- Function: lock a welding power cable to a torch's plastic rear plate, and insulate and seal the live pin inside.
- Datum: the flat seat on the plate, z toward the cable. The plate has a 26 mm recess 2.2 mm deep and a 3 mm pin that stands out 5 mm, 20.75 mm from the axis, on the torch's outer side. Six M4 inserts lie evenly on the same radius, one of them at the top. There is one such seat on the left and one on the right.
- Live pin: 11.5 mm, from an 18 mm shoulder at z 5 to its tip at z 28.2. Gas at 0.5 bar must not leak along it. Plastic and copper shift by about 0.8 mm against each other.
- Cable: needs a 32.5 mm barrel with a 24 mm mouth, 19.5 mm deep and ending at z 30.5. Two opposite pins on the cable's nut enter 5.5 mm slots, turn 60° clockwise to the top and lock 7.4 mm behind the mouth; track floors at radius 13, flat entry floors 12.8 mm from the axis. A 250 N spring in the nut pulls the pins toward the mouth.
- Pull: 100 N per cable, plus sideways drag.
- −25 to 55 °C; 400 a year.

An insulating, mostly round part at 400 a year is turned from acetal rod, and the bayonet is then milled from the side.

A 52 mm flange, 9.5 mm thick, takes six M4 screws. Each clamps a steel limiter only 3 mm long, so the acetal isn't squeezed, and its head sits deep enough for an insulating cap. A 25.9 mm spigot centres the socket. Two opposite pin holes let one part fit both sides; only one hole is used on each.

The inner step lies at z 6, which is 1 mm clear of the live shoulder. The O-ring sits in a groove closed at both ends, so it travels with the socket as the plastic moves.

The tracks rise over a 1.7 mm ramp and drop 0.6 mm into the lock. The given barrel and mouth leave 1 mm of wall under the tracks and 0.8 mm under the entries, which has to be load-tested with the nut's 250 N spring and the cable's pull and drag on it. A small dimple on the flange shows where the lock is.

The model, in CadQuery:

```python
"""Cable socket."""

import math
import cadquery as cq

LEAD = 0.5  # lead-in chamfers
SEAT_S = 97.5
FLANGE_R, FLANGE_T = 26, 9.5
BARREL_R, SOCKET_L, MOUTH_R, MOUTH_FLOOR = 16.25, 30.5, 12, 11
SOCKET_SCREWS, SOCKET_SCREW_R, SOCKET_SCREW_GRIP = 6, 20.75, 3
SPIGOT_D, SPIGOT_L = 26, 2
SOCKET_PIN_D, SOCKET_PIN_L = 3, 10
SOCKET_LAND, SOCKET_RAMP = 8, 1.7
TUBE_PLAY = 1  # to the live pin's shoulder: the acetal housing grows and shrinks along the copper
INLET_GROOVE = (7.5, 9.5)  # closed on both sides, so that the O-ring goes with the socket as it slides on the pin
DIMPLE_D, DIMPLE_DEPTH, DIMPLE_Z = 2.4, 0.2, 6.8  # on top of the flange, in line with the lock
BAYONET_TURN, TRACK_FLOOR_R, ENTRY_FLOOR, TRACK_W = 60, 13, 12.8, 6.8
TRACK_ANGLE = 20  # from the lock; the track's walls stand parallel to this line
TRACK_START, TRACK_CREST, TRACK_LOCK = -9.3, 2, 5
TRACK_DETENT, TRACK_RELEASE = 0.6, 15  # the lock lies behind the crest, and a flank of this angle leads out of it
TRACK_CORNER_R, ENTRY_W, ENTRY_FLARE, ENTRY_HOOK_R = 1.7, 5.5, 1, 2.5
TUBE_D = 18
TUBE_SHOULDER_S = 102.5
PIN_D = 11.5
GLAND = 1.2
LIMITER_HOLE = 5.4
CBORE_D = {3: 6.5, 4: 7.5, 5: 9.5}
PIN_ROOM = 1
SLIP = 0.1
SIDES = (1, -1)


def turned(profile):
    """A body of revolution about z from (diameter, z) points."""
    return cq.Workplane("XZ").polyline([(d / 2, z) for d, z in profile]).close().revolve(360, (0, 0, 0), (0, 1, 0))


def track_outline(land, ramp):
    """A bayonet track seen from outside: x runs toward the lock, y away from the mouth."""
    r, flank = TRACK_W / 2, math.radians(TRACK_RELEASE)
    centre = land - TRACK_DETENT + r
    foot = (TRACK_LOCK - r * math.sin(flank), centre - r * math.cos(flank))
    top = (foot[0] - (land - foot[1]) / math.tan(flank), land)
    return (
        cq.Sketch()
        .segment((TRACK_LOCK, centre + r), (TRACK_START, centre + r))
        .segment((TRACK_START, land - ramp))
        .segment((TRACK_CREST, land))
        .segment(top)
        .segment(foot)
        .arc(foot, (TRACK_LOCK + r, centre), (TRACK_LOCK, centre + r))
        .assemble()
        .vertices("<X")
        .fillet(TRACK_CORNER_R)
        .reset()
    )


def entry_outline(land, ramp):
    """The flared slot that leads from the mouth to the track, round a hook onto its ramp."""
    back, half, wide = land - TRACK_DETENT + TRACK_W - 0.3, ENTRY_W / 2, ENTRY_W / 2 + ENTRY_FLARE
    hook, end = (half, land - ramp), half + 2 * ENTRY_HOOK_R
    points = [(-wide, -ENTRY_W), (wide, -ENTRY_W), (wide, -ENTRY_FLARE), (half, 2 * ENTRY_FLARE), hook, (end, land + LEAD),
              (end, back), (-half, back), (-half, 2 * ENTRY_FLARE), (-wide, -ENTRY_FLARE)]
    return (
        cq.Sketch()
        .polygon(points + points[:1])
        .vertices(cq.selectors.BoxSelector((-end - 1, land, -1), (end + 1, back + 1, 1)))
        .fillet(TRACK_CORNER_R)
        .reset()
        .vertices(cq.selectors.NearestToPointSelector((hook[0], hook[1], 0)))
        .fillet(ENTRY_HOOK_R)
        .reset()
    )


def radial(angle, mouth, out):
    c, s = math.cos(math.radians(angle)), math.sin(math.radians(angle))
    return cq.Plane(origin=(out * c, out * s, mouth), xDir=(s, -c, 0), normal=(c, s, 0))


def bayonet_track(mouth, land, ramp):
    core = cq.Workplane("XY").circle(TRACK_FLOOR_R).extrude(mouth).rotate((0, 0, 0), (0, 0, 1), 180)
    return (
        cq.Workplane(radial(TRACK_ANGLE, mouth, 1))
        .placeSketch(track_outline(land, ramp))
        .extrude(2 * TRACK_FLOOR_R)
        .cut(core)
    )


def bayonet_entry(mouth, land, ramp):
    return (
        cq.Workplane(radial(BAYONET_TURN, mouth, ENTRY_FLOOR))
        .placeSketch(entry_outline(land, ramp))
        .extrude(TRACK_FLOOR_R)
    )


def socket_profile():
    """Outside from the mouth to the seat, then the bore from the seat to the mouth: (diameter, z)."""
    barrel, flange, spigot, edge = 2 * BARREL_R, 2 * FLANGE_R, SPIGOT_D - SLIP, 0.6
    shoulder, passage, gland, (near, far) = TUBE_SHOULDER_S - SEAT_S + TUBE_PLAY, PIN_D + 0.3, PIN_D + 2 * GLAND, INLET_GROOVE
    outside = [(barrel - 2 * LEAD, SOCKET_L), (barrel, SOCKET_L - LEAD), (barrel, FLANGE_T), (flange - 2 * edge, FLANGE_T), (flange, FLANGE_T - edge),
               (flange, edge), (flange - 2 * edge, 0), (spigot, 0), (spigot, LEAD - SPIGOT_L), (spigot - 2 * LEAD, -SPIGOT_L)]
    inside = [(TUBE_D + 1.5, -SPIGOT_L), (TUBE_D + 0.5, LEAD - SPIGOT_L), (TUBE_D + 0.5, shoulder), (passage + 2 * LEAD, shoulder), (passage, shoulder + LEAD),
              (passage, near), (gland, near), (gland, far), (passage, far), (passage, MOUTH_FLOOR), (2 * MOUTH_R, MOUTH_FLOOR), (2 * MOUTH_R, SOCKET_L)]
    return outside, inside


outside, inside = socket_profile()
socket = turned(outside + inside)

track = bayonet_track(SOCKET_L, SOCKET_LAND, SOCKET_RAMP)
entry = bayonet_entry(SOCKET_L, SOCKET_LAND, SOCKET_RAMP)
for angle in (0, 180):
    socket = socket.cut(track.rotate((0, 0, 0), (0, 0, 1), angle))
    socket = socket.cut(entry.rotate((0, 0, 0), (0, 0, 1), angle))

# flange screws
socket = (
    socket.copyWorkplane(cq.Workplane("XY", origin=(0, 0, FLANGE_T)))
    .polarArray(SOCKET_SCREW_R, 0, 360, SOCKET_SCREWS)
    .cboreHole(LIMITER_HOLE, CBORE_D[4], FLANGE_T - SOCKET_SCREW_GRIP)
)

# pin holes, up into the seat, with a 0.3 lead-in
pin_hole_d = SOCKET_PIN_D + SLIP
socket = (
    socket.copyWorkplane(cq.Workplane(cq.Plane(origin=(0, 0, 0), xDir=(1, 0, 0), normal=(0, 0, -1))))
    .pushPoints([(0, side * SOCKET_SCREW_R) for side in SIDES])
    .cskHole(pin_hole_d, pin_hole_d + 2 * 0.3, 90, depth=SOCKET_PIN_L / 2 + PIN_ROOM)
)

# dimple
socket = (
    socket.copyWorkplane(cq.Workplane("YZ", origin=(FLANGE_R, 0, DIMPLE_Z)))
    .hole(DIMPLE_D, DIMPLE_DEPTH)
)

result = socket
```
